Boards are pushed against a stop bar on a 50 mm square upright tube, and this piece fixes the tube to the outside of a machine's 8 mm side wall. Measured from the tube's centreline and the deck's level, the wall has M8 threads 46 mm to each side, 40 and 70 mm down; the tube's lower end is 85 mm down, and a door's upper edge is 108 mm down. The bar is 296 mm above the deck and reaches 286 mm out from the tube, away from the wall, and a careless push on its end is taken as 300 N along the wall. For 150 machines a year, one each.

The push does two things: it tips the post along the wall and twists it about its own axis. The twist is the worse for a plate, because it pulls one side off the wall: 300 N x 286 mm = 86 N m, or about 930 N on the two screws of one side.

The tube's edge is 21 mm from those screws. Over 85 mm of height, a 12 mm plate then sees about 10 MPa, so it hardly bends and the stop bar stays put. I cut it by laser from S235, 120 x 85 mm with 6 mm corners. It ends level with the deck above and with the tube below, clear of the door.

Four 9 mm holes take the M8 screws. Their heads lie far enough from the tube for a socket. The tube is welded on, and the pair is painted afterwards.

The part in build123d (millimetres):

```python
"""Stop flange: z = 0 is its lower edge, 85 below the deck's level, and y = 0 the tube's centreline; the tube is welded to the face at x = 0, and the face at x = 12 lies on the wall."""

from build123d import *

DECK_Z = 535
STOP_FLANGE_W = 120
STOP_FLANGE_T = 12
STOP_POST_Y = 378
STOP_POST_Z = (450, 805)
CLEAR = {4: 4.5, 5: 5.5, 6: 6.6, 8: 9, 10: 11, 12: 13.5}
RIGHT = (1, 0, 0)
BACK = (0, 1, 0)
CUT = Mode.SUBTRACT
STANDING = (Align.CENTER, Align.CENTER, Align.MIN)


def span(size, middle=0):
    return middle - size / 2, middle + size / 2


def grid(xs, ys, zs):
    """Every point of these coordinates, each a number or several."""
    xs, ys, zs = (v if isinstance(v, (tuple, list)) else (v,) for v in (xs, ys, zs))
    return [(x, y, z) for x in xs for y in ys for z in zs]


def facing(point, way, across=None):
    """A place whose z points along way, and whose x along across."""
    return Plane(origin=point, z_dir=way, x_dir=across or (BACK if way[0] else RIGHT)).location


STOP_FLANGE_AT = span(92, STOP_POST_Y), (465, 495)


def bosses(points, way, d, length, mode=Mode.ADD):
    with Locations(*[facing(p, way) for p in points]):
        Cylinder(d / 2, length, align=STANDING, mode=mode)


def holes(points, way, d, depth):
    bosses(points, way, d, depth, CUT)


def slab(plane, us, vs, radius, amount, mode=Mode.ADD, taper=0):
    """A rectangle with round corners, extruded."""
    with BuildSketch(plane) as sketch:
        with Locations((sum(us) / 2, sum(vs) / 2)):
            RectangleRounded(us[1] - us[0], vs[1] - vs[0], radius)
    extrude(sketch.sketch, amount=amount, taper=taper, mode=mode)


with BuildPart() as flange:
    slab(Plane.YZ, span(STOP_FLANGE_W), (0, DECK_Z - STOP_POST_Z[0]), 6, STOP_FLANGE_T)
    with Locations((0, -STOP_POST_Y, -STOP_POST_Z[0])):
        holes(grid(0, *STOP_FLANGE_AT), RIGHT, CLEAR[8], STOP_FLANGE_T)

result = flange.part
```
